Between a water-cooled steel shaft and the hot crucible of a silicon furnace stands a column that carries and turns about 45 kg at up to 50 rpm. The shaft has a 45 mm shoulder, the datum, with a nose 35.9 mm across and 60 long. The crucible's dish has a flat underside at 390 mm, with a central recess 50 across and 12 deep. As the shaft travels, fixed parts with 60 mm bores pass over the column, up to 336 mm above the datum. Its top sees some 1,500 °C in argon with silicon vapour. It must lift off without tools. Twenty are needed yearly.

Graphite keeps its strength at 1,500 °C and is easily turned, so the column is one piece from round rod.

The stem is 52 mm across, which leaves 4 mm all round in the fixed bores. It widens only from 350 mm up, 14 mm above the highest point those bores reach, to a 78 mm head that supports the dish broadly. A boss 49.9 mm across and 11 high centres the dish, and stays 1 mm short of the recess floor so that the flat faces carry.

Below, a 36 mm socket 62 deep fits over the shaft's nose with 0.1 mm of play and 2 mm of end room; the weight rests on the shoulder. The two meet on 570 mm², so 45 kg press with only 0.8 MPa.

Weight and friction alone turn it, which suits slow starts and lets it lift straight off.

The model, in CadQuery:

```python
"""Pedestal."""

import cadquery as cq

PEDESTAL_Z = 965
PEDESTAL_D = 52
PEDESTAL_SOCKET = 62
DISH_Z = 1355

r, top = PEDESTAL_D / 2, DISH_Z - PEDESTAL_Z

result = (
    cq.Workplane("XZ")
    .polyline([(0, 0), (r, 0), (r, top - 40), (39, top - 15), (39, top), (0, top)])
    .close()
    .revolve(360, (0, 0), (0, 1))
    .union(cq.Workplane("XY", origin=(0, 0, top)).circle(49.9 / 2).extrude(11))
    .cut(cq.Workplane("XY").circle(36 / 2).extrude(PEDESTAL_SOCKET))
)
```
